Close the end of a small switch housing and carry its cable connector. Volume is 400 a year.

The housing's end is 18 mm wide and 23.5 mm high. Take the middle of its bottom edge as origin. Two screw ports for 2.2 mm tapping screws lie at (±6.2, 2.6); their heads are 4.2 mm across.

The connector's axis is at (0, 9.5). It has an M8 × 0.5 thread, 5.5 mm long, with two flats 7 mm apart, and a round body of 9.5 mm that seats from outside. A round nut, 10.5 mm across and 2 mm thick, holds it from inside. The nut may not reach into the housing, where leads run right up to the end.

A carriage passes 1 mm above the housing and the table's base lies against one side, so don't exceed the housing's outline. The connector must not turn when the mating plug is screwed on by hand. Air is dry, up to 40 °C.

The cap has a shaped hole, a pocket and a boss, which one straight-pull mould gives without machining. I use glass-filled nylon, PA6-GF30, stiff enough to hold a tightened nut.

The plate follows the housing's outline and is 4 mm thick, with 1.5° of draft and a rounded outer edge. The nut must stay inside that thickness, so a pocket 3 mm deep and 12 mm across takes it with 1 mm to spare. That would leave only 1 mm of wall under the connector, so a boss outside adds 2 mm. The connector then clamps 3 mm of plastic, and with the 2 mm nut that suits its 5.5 mm thread.

The hole is 8.2 mm with flats 7.2 mm apart, which keep the connector from turning. The boss narrows from 13 to 10.5 mm, enough to seat the 9.5 mm body while its foot clears the screw heads. Fillets of 0.6 mm soften the roots of boss and pocket. The screws pass 2.5 mm holes. Their heads reach down to 0.5 mm above the bottom edge, so the outer edge's rounding is only 0.3 mm: the flat face then ends at 0.4 mm and carries the whole of each head. A rounding of 1.5 mm would end it at 1.6 mm and leave each head only about half its seat.

The model, in FreeCAD:

```python
"""Sensor plug cap."""

import math

import FreeCAD as App
import Part
from FreeCAD import Vector

DRAFT = 1.5  # degrees, on moulded pieces
PACK_W = 18
PACK_H = 23.5
PACK_R = 2
PORTS = [(s * 6.2, 2.6) for s in (-1, 1)]
END_CAP_T, END_CAP_R, END_CAP_HOLE = 4, 0.3, 2.5  # the rounding stays clear of the screw heads
PLUG_Z = 9.5
PLUG_BOSS = (13, 10.5, 2)
PLUG_THREAD = 8
PLUG_HOLE = 8.2
PLUG_POCKET = (12, 11.8, 3)
PLUG_ROOT = 0.6
PLUG_FLATS = 7
PLUG_PANEL = END_CAP_T + PLUG_BOSS[2]


def plug_prism(d, height):
    """The plug's thread with its two flats, or the hole for it."""
    width = PLUG_FLATS + d - PLUG_THREAD
    flats = Part.makeBox(width, 2 * d, height, Vector(-width / 2, -d, 0))
    return Part.makeCylinder(d / 2, height).common(flats)


def cap_outline(inset, z):
    """The cap's rounded outline at height z, drawn in by inset."""
    x = PACK_W / 2 - PACK_R
    low, high = PACK_R, PACK_H - PACK_R
    corners = [(x, high, 0), (-x, high, 90), (-x, low, 180), (x, low, 270)]
    arcs = [Part.makeCircle(PACK_R - inset, Vector(cx, cy, z), Vector(0, 0, 1), a, a + 90) for cx, cy, a in corners]
    edges = []
    for arc, following in zip(arcs, arcs[1:] + arcs[:1]):
        edges += [arc, Part.makeLine(arc.Vertexes[-1].Point, following.Vertexes[0].Point)]
    return Part.Wire(edges)


def make_sensor_end_cap():
    inset = END_CAP_T * math.tan(math.radians(DRAFT))
    cap = Part.makeLoft([cap_outline(0, 0), cap_outline(inset, END_CAP_T)], True, True)
    cap = cap.makeFillet(END_CAP_R, [e for e in cap.Edges if e.CenterOfMass.z > END_CAP_T - 1e-4])
    holes = [Part.makeCylinder(END_CAP_HOLE / 2, END_CAP_T + 2, Vector(x, y, -1)) for x, y in PORTS]
    return cap.cut(holes)


cap = make_sensor_end_cap()
boss = Part.makeCone(PLUG_BOSS[0] / 2, PLUG_BOSS[1] / 2, PLUG_BOSS[2], Vector(0, PLUG_Z, END_CAP_T))
cap = cap.fuse(boss).removeSplitter()
cap = cap.cut(plug_prism(PLUG_HOLE, PLUG_PANEL).translated(Vector(0, PLUG_Z, 0)))
# room for the plug's nut
cap = cap.cut(Part.makeCone(PLUG_POCKET[0] / 2, PLUG_POCKET[1] / 2, PLUG_POCKET[2], Vector(0, PLUG_Z, 0)))
roots = (PLUG_POCKET[1] / 2, PLUG_BOSS[0] / 2)
cap = cap.makeFillet(
    PLUG_ROOT,
    [e for e in cap.Edges if isinstance(e.Curve, Part.Circle) and any(abs(e.Curve.Radius - r) < 1e-6 for r in roots)],
)

result = cap
Part.show(result)
```
